When a shaking table's hydraulic leg pulls upward, this part keeps its 60 mm hardened foot ball in the joint. It sits in a steel cap whose 65 mm bore narrows at 45° to 56 mm, between 14.5 and 19 mm above the ball's centre; a flat rubber wiper, 45 mm inside and 56 mm outside, must rest on it at 19 mm. A spring below loads the ball upward with 17 kN, and the leg adds 11 kN in service and 35 kN at a hard stop. A key across the ball's centre has ends 14 mm wide and 7 mm thick that slide in two slots of the cap and swing 18° each way past this part, while its 18 mm round body must stay inside the ball. Grease comes in at the equator, and 60 are needed a year. The part must not shift in its cap.

Pull and spring add up here, to 28 kN in service. I use phosphor bronze, turned, pressed into the cap and only then lapped to its ball, since pressing in closes the bore slightly.

The outside is 65.06 mm, an interference of 0.06 mm. Its upper edge is a 45° cone that matches the cap's, so the pull goes into the cap by contact and not by the press fit.

The mouth is 47.5 mm. That leaves about 940 mm² of projected bearing after the notches, or 30 MPa in service, and a flat land on top for the wiper.

Two notches, 15 mm wide and up to 14.6 mm above the centre, pass the key's ends but not its 18 mm body. The ends have only 0.5 mm to spare on each side, so the part is pressed in on a mandrel that sets its notches to the cap's slots. Four shallow grease grooves start at the equator, two of them within the notches, and run out below the mouth so that grease isn't led straight to the wiper.

The part in CadQuery (millimetres):

```python
"""Foot liner."""

import math
import cadquery as cq

LEAD_IN = 0.5
PRESS = 0.06  # oversize of bronze that is pressed in
BALL_D = 60
LINER_D, LINER_GAP = 65, 0.5
FOOT_LINER_TOP, FOOT_LINER_MOUTH, FOOT_LINER_CONE = 19, 47.5, 4.5
GREASE_GROOVE, GROOVE_REACH = (6, 0.7), 31  # cutter and depth; the latitude at which four grooves run out
JOINT_D = 90
KEY_NOTCH = (15, 14.6)

BALL_R = BALL_D / 2
LINER_R = (LINER_D + PRESS) / 2


def shell_outside(r, top, bevel=LEAD_IN):
    """The outside of a cup or liner, from its wide face to its back."""
    return [(r - LEAD_IN, LINER_GAP), (r, LINER_GAP + LEAD_IN), (r, top - bevel), (r - bevel, top)]


def grease_arc():
    """Height of the centre, and radius, of the arc that a grease groove follows: full depth at the equator, none where it runs out."""
    cutter, depth = GREASE_GROOVE
    start, end = BALL_R - cutter / 2 + depth, BALL_R - cutter / 2
    below = (start**2 - end**2) / (2 * end * math.sin(math.radians(GROOVE_REACH)))
    return -below, math.hypot(start, below)


outside = shell_outside(LINER_R, FOOT_LINER_TOP, FOOT_LINER_CONE + PRESS / 2)
centre, radius = grease_arc()

shell = (
    cq.Workplane("XZ")
    .polyline([(FOOT_LINER_MOUTH / 2, LINER_GAP), *outside, (FOOT_LINER_MOUTH / 2, FOOT_LINER_TOP)])
    .close()
    .revolve(360, (0, 0), (0, 1))
    .cut(cq.Workplane("XY").sphere(BALL_R).rotate((0, 0, 0), (0, 0, 1), 45))
)

groove = (
    cq.Workplane("XY", origin=(0, 0, centre))
    .moveTo(radius, 0)
    .circle(GREASE_GROOVE[0] / 2)
    .revolve(80, (0, 0), (0, -1))
)
for k in range(4):
    shell = shell.cut(groove.rotate((0, 0, 0), (0, 0, 1), 90 * k))

notch = cq.Workplane("XY").box(KEY_NOTCH[0], JOINT_D, KEY_NOTCH[1], centered=(True, True, False))

result = shell.cut(notch)
```
